A two-person air shower stands on two long base boxes, one under each side cabinet. Design that box. Datum: middle of its top face; x toward the outside, y along the passage, mm.

- Cabinet foot, 280 x 1500 outside, follows the box's edge, except along the middle 1140 of the inner side. Its walls are 1 mm sheet; it rests on angles inside them, 42 wide, which take the bolts. M6 bolts from above at (±70, ±721), (111, ±70), (111, ±320), (111, ±530).
- Blower mounts, M6 from above: (−40, ±150), (92.5, ±150).
- Levelling feet, M10: (±98, ±670) and (−98, 0).
- Floor anchors, M10: (±66, ±636).
- Eight floor bearers, 53 high, end on the side at x = −140, 160 apart. The tread is flush with the top.
- The top lies 55 above the building's floor.
- Load: 3 kN in all, down to the feet.
- Wiped with isopropanol; hands touch the lower edges.
- 600 a year.

The box has to be a bolting face, a beam between feet and a wipeable skirt. One tray of 1.2 mm stainless 304, turned open side down, does all three. It is laser-cut and folded with four bends, 280 x 1500 x 55 mm.

The 55 mm walls are the beams: they stand on edge between the feet, and the inner one gives the bearers a flat face over about 51 of their 53 mm. The open underside leaves room to weld nuts and pads inside. The feet need such pads, as the thin top should not carry them alone.

The 14 holes for M6 are 8 mm wide, to centre the collars of weld nuts. The nine for feet and anchors are 12 mm, which passes an M10 stem with play.

Inside bend radii of 3 mm round the outer edges to 4.2 mm. Beside the tread and under the cabinet's walls this leaves a groove up to 4.2 mm wide, which does not wipe clean: it must be filled with silicone sealant once these parts are joined. The corners have a 0.4 mm gap, and at the top, where the bends end, an opening of 4.2 mm each way; both are to be welded with filler and ground. Long cut edges are brushed to a 0.2 mm chamfer for the hands.

The model, in CadQuery:

```python
"""Plinth. A tray, open below; the floor's bearers brace its inner wall."""

import cadquery as cq

WIDTH = 1440
DEPTH = 1500
POST_W = 280
BASE_H = 55
SKIN_R = 3
EDGE_BREAK = 0.2  # on cut edges that a hand meets
FILLED_GAP = 0.4  # at a pan's closed corner that is welded with filler and ground
T = 1
PLINTH_T = 1.2
SEAM = 15
SIDE_X = WIDTH / 2
END_Y = DEPTH / 2
JAMB_X = SIDE_X - POST_W
POST_X = SIDE_X - POST_W / 2
LEVELLER_AT, ANCHOR_AT = (42, 80), (74, 114)  # from a plinth's corner
STEM_HOLE = 12  # also for an M10 floor anchor
CLEAT_PITCH, CLEAT_BOLT_IN = 140, 28
SIDE_CLEAT_Y = (-530, -320, 320, 530)
BLOWER_X = 690
SCROLL_W = 130
SCROLL_BACK_T = 2.5  # thickness of the blower's back plate
MOUNT_PITCH, MOUNT_IN = 300, 20
WELD_NUT_HOLE = {6: 8, 10: 12.5}  # for the collars of DIN 929 nuts
UP = (True, True, False)


def grid(pitch, at=(0, 0)):
    """Four points, centred on at."""
    return [(at[0] + i * pitch[0] / 2, at[1] + j * pitch[1] / 2) for i in (-1, 1) for j in (-1, 1)]


CLEAT_BOLTS = grid((CLEAT_PITCH, 2 * (END_Y - T - CLEAT_BOLT_IN)), (POST_X, 0)) + [
    (SIDE_X - T - CLEAT_BOLT_IN, y) for y in (-CLEAT_PITCH / 2, CLEAT_PITCH / 2, *SIDE_CLEAT_Y)
]
MOUNTS = [(BLOWER_X - plate - MOUNT_IN, way * MOUNT_PITCH / 2) for plate in (-SCROLL_BACK_T, SCROLL_W) for way in (-1, 1)]
CORNER_FEET = grid((POST_W - 2 * LEVELLER_AT[0], DEPTH - 2 * LEVELLER_AT[1]), (POST_X, 0))
MIDDLE_FOOT = (JAMB_X + LEVELLER_AT[0], 0)
LEVELLERS = [*CORNER_FEET, MIDDLE_FOOT]
ANCHORS = grid((POST_W - 2 * ANCHOR_AT[0], DEPTH - 2 * ANCHOR_AT[1]), (POST_X, 0))


def channel(length, width, depth, t, r):
    """A floor on z = 0 with a wall folded up at each end of its length; r is the inside radius."""
    outer = cq.Workplane("XY").box(length, width, depth, centered=UP).edges("|Y and <Z").fillet(r + t)
    inner = (
        cq.Workplane("XY", origin=(0, 0, t))
        .box(length - 2 * t, width, depth, centered=UP)
        .edges("|Y and <Z")
        .fillet(r)
    )
    return outer.cut(inner)


def pan(length, width, depth, t, r, gap):
    """A floor on z = 0 with four walls folded up. In a closed corner one wall laps the other's edge."""
    bend = r + t
    above_bend = cq.Workplane("XY", origin=(0, 0, bend))
    long_walls = above_bend.pushPoints([(-(length - t) / 2, 0), ((length - t) / 2, 0)]).box(
        t, width, depth - bend, centered=UP
    )
    lapped_walls = above_bend.pushPoints([(0, -(width - t) / 2), (0, (width - t) / 2)]).box(
        length - 2 * (t + gap), t, depth - bend, centered=UP
    )
    return (
        channel(length, width - 2 * bend, depth, t, r)
        .union(channel(width, length - 2 * bend, depth, t, r).rotate((0, 0, 0), (0, 0, 1), 90))
        .union(long_walls)
        .union(lapped_walls)
    )


part = pan(POST_W, DEPTH, BASE_H, PLINTH_T, SKIN_R, FILLED_GAP).rotate((0, 0, 0), (1, 0, 0), 180)

# The long edges of the walls' cut faces
part = part.edges("|Z or <Z").filter(lambda e: e.Length() > SEAM).chamfer(EDGE_BREAK)

part = (
    part.copyWorkplane(cq.Workplane("XY"))
    .pushPoints([(x - POST_X, y) for x, y in CLEAT_BOLTS + MOUNTS])
    .hole(WELD_NUT_HOLE[6], PLINTH_T)
)
part = (
    part.copyWorkplane(cq.Workplane("XY"))
    .pushPoints([(x - POST_X, y) for x, y in LEVELLERS + ANCHORS])
    .hole(STEM_HOLE, PLINTH_T)
)

result = part
```
